To suit work of different heights, the tool of a glue dispenser must be set by hand anywhere over 100 mm below its powered slide. From the tool block's top face at the highest setting, the slide's two M5 threads are at heights 26 and 46, 10 mm left of centre, in a guide groove 36.1 mm wide and 1.5 mm deep. The block has a groove 16.1 mm wide and 1.5 mm deep, and two M4 screws from below, 20 mm apart. The head's floor is at height 6; even with tool and slide both 100 mm down, the part must still fill the floor's opening, and 250 mm is free above the block. A 4 mm air tube runs down its front. The tool loads it with 60 N, 57 mm ahead of its middle. Build 300 a year.

A slotted bar gives a setting without steps, with only two screws to loosen. It is milled from 6061 to 36 x 16 mm, a close fit in both grooves, and anodised black because it slides and is handled.

At 219.5 mm long, its top stays 12 mm above the floor when everything is down, so no gap opens for fingers. The through slot is 5.5 mm wide and 125 mm long; its ends stop on the screws after 100 mm. A recess 11 mm wide and 7 mm deep hides their heads and washers.

That leaves 9 mm under the heads. Counting only this, 60 N x 57 mm bends it with 3,420 / (30.5 x 9² / 6) = 8 MPa. A front groove, 3.8 mm wide and 4 mm deep, grips the air tube. Two M4 threads in the lower end hold the block.

The part in OpenSCAD (millimetres):

```openscad
/* Tool arm. With the slide down, two screws are loosened from the front, and it sets the holder to the work: at 96 lower, the needle's stroke ends on the table. Here z counts from the bench: at the highest setting, the tool block's top face is at z = 482. */

$fn = 96;
eps = 0.01;

CLEAR_5 = 5.5;  // clearance hole
M4 = 2;
M5 = 2.5;
DEEP_4 = 12;  // blind tapped hole
PLATE_T = 10;  // bed and Z back plate
RAIL_TOP = 16;
SHOULDER_H = 1;
BACK_Y = 434;
Z_SEAT = PLATE_T - SHOULDER_H;
REGISTER = 1.5;
SLIDE_T = 16;
ARM_W = 36;
ARM_T = 16;
ARM_TOP = 700;
ARM_DROP = 100;  // fully lowered, its top is still inside the head
TUBE_GROOVE = [3.8, 4];
ARM_SLOT_X = -10;
ARM_SCREW_Z = [508, 528];
ARM_RECESS = [11, 7];
SLIDE_Y = BACK_Y - Z_SEAT - RAIL_TOP;  // its rear face
ARM_Y = SLIDE_Y - SLIDE_T - ARM_T / 2;
BLOCK_Z = [466, 482];
BLOCK_SCREW_X = [-10, 10];

ARM_SLOT_Z = [ARM_SCREW_Z[0], ARM_SCREW_Z[1] + ARM_DROP];  // the screws' middles at the two ends of the setting

low = BLOCK_Z[1] - REGISTER;
front = ARM_Y - ARM_T / 2;

// An upright slot, cut from the front; z holds the middles of its round ends.
module slot(z, width, depth) {
    translate([ARM_SLOT_X, front + depth, 0])
        rotate([90, 0, 0])
            linear_extrude(depth + eps)
                hull()
                    for (end = z)
                        translate([0, end]) circle(d = width);
}

module arm() {
    difference() {
        translate([-ARM_W / 2, front, low])
            cube([ARM_W, ARM_T, ARM_TOP - low]);

        // grips the air tube
        translate([-TUBE_GROOVE[0] / 2, front - eps, low - eps])
            cube([TUBE_GROOVE[0], TUBE_GROOVE[1] + eps, ARM_TOP - low + 2 * eps]);

        // recess for heads and washers
        slot(ARM_SLOT_Z, ARM_RECESS[0], ARM_RECESS[1]);

        // the slot's ends stop on the screws
        inset = CLEAR_5 / 2 - M5;
        slot([ARM_SLOT_Z[0] + inset, ARM_SLOT_Z[1] - inset], CLEAR_5, ARM_T + eps);

        for (x = BLOCK_SCREW_X)
            translate([x, ARM_Y, low - eps])
                cylinder(r = M4, h = DEEP_4 + eps);
    }
}

arm();
```
